This is the sliding half of a stepper's post; it carries the handlebar. Datum: the mouth of the fixed lower tube, with the handlebar at its highest setting.

- A guide bush at the mouth has a bore of 50.4 mm. The lower tube is clear to 420 mm below the mouth.
- Height must adjust by at least 150 mm, in steps of no more than 50 mm. A sprung 8 mm pin enters from behind, 34 mm below the mouth.
- The handlebar's seat, a channel with a 24 mm gap, is welded on in front, centred 280 mm up. A counter's lead enters inside it, 12 mm above its centre, through a grommet for a 12 mm hole.
- The counter's cap plugs the top, 343 mm up; a 2.9 mm screw holds it from behind, 7 mm below the end.
- A shoe plugs the foot, held by a 4 mm cross pin 7 mm above the end.
- Loads: 200 N forward at 558 mm, and 300 N down.
- Indoor use, 20,000 a year.

The bush sets the outside at 50 mm. The push bends the tube with about 110 N m just above the mouth, where a row of holes weakens the rear face. With a 1.5 mm wall that is about 50 MPa at a hole. Even three times that at the hole's edge stays below the yield of S235.

Six 9 mm holes, 40 mm apart, give 200 mm of adjustment and let the 8 mm pin drop in easily. At the highest setting the pin is in the lowest hole, and 167 mm of tube is still inside, over three diameters. At the lowest setting the foot is 367 mm down, clear of the 420 mm limit.

The tube is 510 mm long, sawn and drilled in a jig. The other holes are 12 mm in front for the grommet, two of 4 mm at the foot and one of 3.2 mm at the top. Each goes through one wall. It is powder coated after the seat is welded on.

The model, in OpenSCAD:

```openscad
// Upper post, at its highest setting. Heights are from the floor: the lower tube's mouth is at z = 607. The front is +x.

$fn = 96;

SIDES = [-1, 1];  // the sign of y
UPPER_POST = [50, 1.5];
UPPER_Z = 440;
UPPER_TOP = 950;
LOCK_Z = 573;
LOCK_PITCH = 40;
LOCK_HOLES = 6;
LOCK_HOLE = 9;
SHOE_PIN = 7;
CAP_SCREW_Z = -7;
BAR_Z = 887;
GROMMET_HOLE = 12;
LEAD_Z = BAR_Z + 12;
eps = 0.1;

// A hole through one wall of an upright tube.
module radial(stock, way, z, d) {
    depth = stock[1] + d / 5 + 1;
    rotate([0, 0, atan2(way[1], way[0])])
        translate([stock[0] / 2 - depth, 0, z])
            rotate([0, 90, 0])
                cylinder(d = d, h = depth + eps);
}

module upper_holes() {
    for (k = [0 : LOCK_HOLES - 1])
        radial(UPPER_POST, [-1, 0], LOCK_Z + k * LOCK_PITCH, LOCK_HOLE);
    radial(UPPER_POST, [1, 0], LEAD_Z, GROMMET_HOLE);
    for (s = SIDES)
        radial(UPPER_POST, [0, s], UPPER_Z + SHOE_PIN, 4);
    radial(UPPER_POST, [-1, 0], UPPER_TOP + CAP_SCREW_Z, 3.2);
}

module tube(stock, z0, z1) {
    translate([0, 0, z0])
        linear_extrude(z1 - z0)
            difference() {
                circle(d = stock[0]);
                circle(r = stock[0] / 2 - stock[1]);
            }
}

difference() {
    tube(UPPER_POST, UPPER_Z, UPPER_TOP);
    upper_holes();
}
```
